One phase of a servo motor has four coils in parallel, and this conductor joins them to the supply, carrying 11.6 A continuously and 34.8 A at peak. It lies in an insulating groove 1 mm wide and 4 mm deep at 34.4 mm radius, open from 273.5° round to 266.5°; 0.67 mm coil ends come up 0.85 mm inside that radius at 40°, 130°, 220° and 310°, to be crimped hot above the groove. At 88° a standard 4.8 × 0.8 mm receptacle comes down with its mouth 8.5 mm above the groove's floor and takes up to 6.5 mm of blade, and the line needs 20,000 pieces a year.

The conductor is a comb stamped from 0.8 mm copper strip and then rolled to 34.4 mm radius. Stamped straight, it wastes far less copper than a ring cut from sheet, and it bends the easy way.

The blade stands between two coils on each side, so no part of the ring carries more than half the current: 5.8 A on 0.8 × 3 = 2.4 mm², or 2.4 A/mm².

Four forks rise 7 mm, which brings them 3 mm clear of the groove for the crimping tool. Their slots, 0.8 mm wide and 2.5 mm deep, take the 0.67 mm wire. The blade is 4.8 mm wide and 14.5 mm high, so it enters the receptacle by 6 mm, and its 1 mm tip chamfers help it find the mouth. Tin keeps the contact clean.

The part in CadQuery (millimetres):

```python
"""Bus ring U. It stands on the groove's floor at z = 0, and starts on the x axis, which is 274° in the brief's angles, 0.5° past the groove's start."""

import cadquery as cq

TEETH = 12
BUS_THICK = 0.8
BUS_HEIGHT = 3
BUS_START = 274
BUS_SWEEP = 352
PHASES = "WUV"  # from tooth to tooth: U, V, W turn the shaft clockwise, seen from its end (IEC 60034-8)
BUS_RADIUS = {"N": 24.8, "W": 28, "V": 31.2, "U": 34.4}
FORK_ANGLE, FORK_WIDTH, FORK_HEIGHT, FORK_SLOT, FORK_DEPTH = 10, 3.4, 7, 0.8, 2.5  # each coil end is hot-crimped in a fork
BLADE_ANGLE = {"W": 76, "V": 102, "U": 88}
BLADE_WIDTH, BLADE_HEIGHT, BLADE_TIP = 4.8, 14.5, 1  # mates with an IEC 61210 receptacle 4.8 x 0.8
TOOTH_PITCH = 360 / TEETH

COIL_ENDS = [(bus, k * TOOTH_PITCH + side * FORK_ANGLE) for k in range(TEETH) for bus, side in ((PHASES[k % 3], 1), ("N", -1))]


def strip(radius, width, height, z=0):
    """The section of a ring, to be revolved about z."""
    return cq.Workplane("XZ").moveTo(radius, z + height / 2).rect(width, height)


def forks(bus):
    """Their angles from the start of the ring."""
    return sorted((angle - BUS_START) % 360 for name, angle in COIL_ENDS if name == bus)


bus = "U"

radius = BUS_RADIUS[bus]
fork = (
    cq.Workplane("XY", origin=(radius, 0, 0))
    .box(2, FORK_WIDTH, FORK_HEIGHT, centered=(True, True, False))
    .faces(">Z")
    .workplane(centerOption="CenterOfMass")
    .rect(2, FORK_SLOT)
    .cutBlind(-FORK_DEPTH)
)
blade = (
    cq.Workplane("XY", origin=(radius, 0, 0))
    .box(2, BLADE_WIDTH, BLADE_HEIGHT, centered=(True, True, False))
    .edges("|X and >Z")
    .chamfer(BLADE_TIP)
)

tabs = cq.Workplane("XY").circle(radius + 1).extrude(BUS_HEIGHT)
for angle in forks(bus):
    tabs = tabs.union(fork.rotate((0, 0, 0), (0, 0, 1), angle))
tabs = tabs.union(blade.rotate((0, 0, 0), (0, 0, 1), BLADE_ANGLE[bus] - BUS_START))

ring = strip(radius, BUS_THICK, BLADE_HEIGHT).revolve(BUS_SWEEP, (0, 0, 0), (0, 1, 0))

result = ring.intersect(tabs)
```
